This nozzle pours abrasive slurry on the saw's web of wires. x runs forward from the front wall's face, y from the machine's middle toward this side, z up from the floor, all in mm.

The web lies at z 1150, from x 235 to 480. Its rollers rock, and rise to z 1173. We want 30 l/min to fall on it at y 150, as one curtain at about 1.3 m/s. The slurry has passed slots of 1 mm.

The supply comes through a 36 mm hole in the 60 mm wall, at y 340, z 1330. A flange of 33.8 mm bore sits there on the wall's face and carries the nozzle. A hose tail, NPT 1 female, meets it at x -105, and an NPT 1 cap closes it at x 515.

Keep clear of the feed: its cover comes down to z 1255 within y 210 and x 145, and its table passes within y 98. Thirty a year.

One pipe can be both supply and nozzle, which saves joints in the wet room. I bend it from DN 25 pipe, 33.7 x 3.2 mm, in 304 against the wet grit. It fits the flange and takes the NPT 1 threads at both ends. With the cap off, it can be flushed through.

A slit of 1.5 x 259 mm is milled in its underside. 0.0005 m³/s through 388 mm² gives 1.3 m/s. The slit reaches 7 mm past the web at each end, and is wider than the 1 mm slots, so that compact grains which passed them fall through. A flat splinter can pass a slot edgewise and lie across the slit; the nozzle must then be flushed with the cap off. In the 27.3 mm bore the slurry moves at only 0.85 m/s, which helps to spread it evenly; that is to be tested.

Two bends of 90°, radius 51 mm, lead the pipe down and inward at x 165. There it passes 3 mm in front of the feed's cover. The slit begins 12 mm after the second bend. The underside lies at z 1198, 25 mm over the rollers' highest point.

The model, in build123d:

```python
"""Near nozzle. Here x runs backward from the wall's face and y away from this side, so both have the opposite sign to the brief's; z is the same."""

import math
from functools import cache
from build123d import *

X = Vector(1, 0, 0)
Y = Vector(0, 1, 0)
Z = Vector(0, 0, 1)
NEAR, FAR = SIDES = (-1, 1)  # supply side and take-up side
WEB_X = {NEAR: -235, FAR: -480}  # first and last turn of the wire
NOZZLE_Y, NOZZLE_Z, NOZZLE_END, NOZZLE_KNEE, NOZZLE_TAIL, NOZZLE_ROOT = 150, 1215, -515, -165, 105, (340, 1330)
PIPE_D = 33.7
PIPE_WALL = 3.2
PIPE_THREAD = 33.4
PIPE_BEND = 51
PIPE_GRIP = 15
SLIT_W, SLIT_X = 1.5, (WEB_X[FAR] - 7, WEB_X[NEAR] + 7)  # 30 l/min leave each slit as one curtain, at 1.3 m/s
HERE, ADD, CUT = Location(), Mode.ADD, Mode.SUBTRACT


def at(point, way=Z, across=None):
    """The place at a point whose z runs along way and whose x runs along across."""
    way = Vector(way).normalized()
    across = (Y if abs(way.X) > 0.9 else X) if across is None else across
    return Location(Plane(Vector(point), x_dir=across - way * across.dot(way), z_dir=way))


def mid(span):
    return sum(span) / 2


def size(span):
    return abs(span[1] - span[0])


def corners(us, vs):
    return [(us[0], vs[0]), (us[1], vs[0]), (us[1], vs[1]), (us[0], vs[1])]


def revolved(profile):
    """Revolves corners given as (diameter, z) about the z axis."""
    profile = [p for p, before in zip(profile, [None, *profile]) if p != before]
    return Solid.revolve(Face(Wire.make_polygon([(d / 2, 0, z) for d, z in profile])), 360, Axis.Z)


def turned(profile, place=HERE, mode=ADD):
    add(place * revolved(profile), mode=mode)


def groove(ds, zs, place=HERE):
    """A recess between two diameters: for a seal, or for a threading tool or grinding wheel to run out in."""
    turned(corners(ds, zs), place, CUT)


def bends(points, radius):
    """Start, middle and end of the bend at each corner of a polyline, each with the direction there."""
    points, found = [Vector(p) for p in points], []
    for a, b, c in zip(points, points[1:], points[2:]):
        u, v = (b - a).normalized(), (c - b).normalized()
        half = math.radians(u.get_angle(v)) / 2
        back, rise = radius * math.tan(half), radius / math.cos(half) - radius
        found.append([(b - u * back, u), (b + (v - u).normalized() * rise, (u + v).normalized()), (b + v * back, v)])
    return [[(points[0], (points[1] - points[0]).normalized())], *found, [(points[-1], (points[-1] - points[-2]).normalized())]]


def track(points, radius, shift=0, normal=Z):
    """Lines and arcs along a polyline with rounded corners, shifted sideways in the plane square to normal."""
    knots = [[p + normal.cross(way) * shift for p, way in bend] for bend in bends(points, radius)]
    edges = []
    for before, bend in zip(knots, knots[1:]):
        if (bend[0] - before[-1]).length > 1e-4:
            edges.append(Edge.make_line(before[-1], bend[0]))
        if len(bend) == 3:
            edges.append(Edge.make_three_point_arc(*bend))
    return edges


def tube(points, d, wall=0, radius=PIPE_BEND):
    """Tube, or rod if it has no wall, bent along a polyline."""
    path = Wire(track(points, radius))
    with BuildSketch(Plane(Vector(points[0]), z_dir=Vector(points[1]) - Vector(points[0]))) as section:
        Circle(d / 2)
        if wall:
            Circle(d / 2 - wall, mode=CUT)
    sweep(section.sketch, path)


def ends_of(path):
    return path[:2], path[:-3:-1]


def pipe_ends(*ends):
    """The die cuts pipe down to the size of its thread; each end is given with the next point along the pipe."""
    for end, inner in ends:
        groove((PIPE_THREAD, PIPE_D + 1), (-1, PIPE_GRIP + 1), at(end, inner - end))


def nozzle_path(side):
    root, jets = (side * NOZZLE_ROOT[0], NOZZLE_ROOT[1]), (side * NOZZLE_Y, NOZZLE_Z)
    return [Vector(NOZZLE_TAIL, *root), Vector(NOZZLE_KNEE, *root), Vector(NOZZLE_KNEE, *jets), Vector(NOZZLE_END, *jets)]


@cache
def make_near_nozzle():
    with BuildPart() as nozzle:
        tube(nozzle_path(NEAR), PIPE_D, PIPE_WALL)
        pipe_ends(*ends_of(nozzle_path(NEAR)))
        with BuildSketch(Plane((mid(SLIT_X), -NOZZLE_Y, NOZZLE_Z))):
            SlotOverall(size(SLIT_X), SLIT_W)
        extrude(amount=-PIPE_D, mode=CUT)
    return nozzle.part


result = make_near_nozzle()
```
